A cabinet door must stop dead at 110 degrees. The stop is a fixed screw head, 8.5 mm in diameter, 19 mm from the pivot axis; this part travels with the door and runs into it. There are two doors on each of 2,000 cabinets a year, so 4,000 pieces.

Use the pivot axis as origin, with x along the door (its free edge lies at -x) and y toward the cabinet. At 110 degrees the head's centre is at (-19, 0), having swung in from the -y side on its 19 mm radius. The part hangs under a closer flange 18 mm wide, with 5.5 mm holes at x = -38 and -68 on y = 0. From the flange down to the fixed bracket there are 7 mm, and the head fills the lower 5 mm. A collar of 14 mm diameter turns on the axis. A 60 N shove at the door's edge, 415 mm out, puts 1,310 N on the stop. Kitchen damp and wet cloths reach it.

The load is high and the room is low, so this is a flat piece of 5 mm stainless 304, laser cut and tumbled to take off the sharp edges. At 5 mm it overlaps the screw head by 3 mm and still clears the bracket by 2 mm.

The stop face lies at y = 4.25, half the head's diameter, so the head touches it exactly at 110 degrees. In front of that face the plate is cut back to x = -26. The head sweeps out to 23.25 mm, which leaves it 2.75 mm.

What remains is a nose 13.75 mm wide. The head presses 7 mm from its root: 1,310 x 7 / (5 x 13.75²/6) = 58 MPa, well within 304. The nose ends at x = -12, clear of the collar.

The two 5.5 mm holes match the flange, so the same screws hold both. The nearer one takes about 1,310 x 49/30 = 2,140 N. All corners have a 2.5 mm radius.

The part in FreeCAD (millimetres):

```python
"""Stop dog. Screwed under the closer's flange; its nose meets the screw's head on the bracket when the door is wide open"""

import FreeCAD as App
import Part
from FreeCAD import Vector

HINGE_T = 5
M5_CLEAR = 5.5
CLOSER_SCREW_X = (-38, -68)
STOP_HEAD = 8.5
DOG_X = (-76, -12)
DOG_Y = (-8, 18)
DOG_NOTCH = -26

(tail, nose), (front, back), face = DOG_X, DOG_Y, STOP_HEAD / 2
bottom = -HINGE_T / 2
outline = [(tail, front), (DOG_NOTCH, front), (DOG_NOTCH, face), (nose, face), (nose, back), (tail, back)]
points = [Vector(x, y, bottom) for x, y in outline]
dog = Part.Face(Part.makePolygon(points + points[:1])).extrude(Vector(0, 0, HINGE_T))

upright = [e for e in dog.Edges if abs(e.tangentAt(e.FirstParameter).z) > 0.9]
dog = dog.makeFillet(2.5, upright)

for x in CLOSER_SCREW_X:
    dog = dog.cut(Part.makeCylinder(M5_CLEAR / 2, HINGE_T + 2, Vector(x, 0, bottom - 1)))

result = dog
Part.show(result)
```
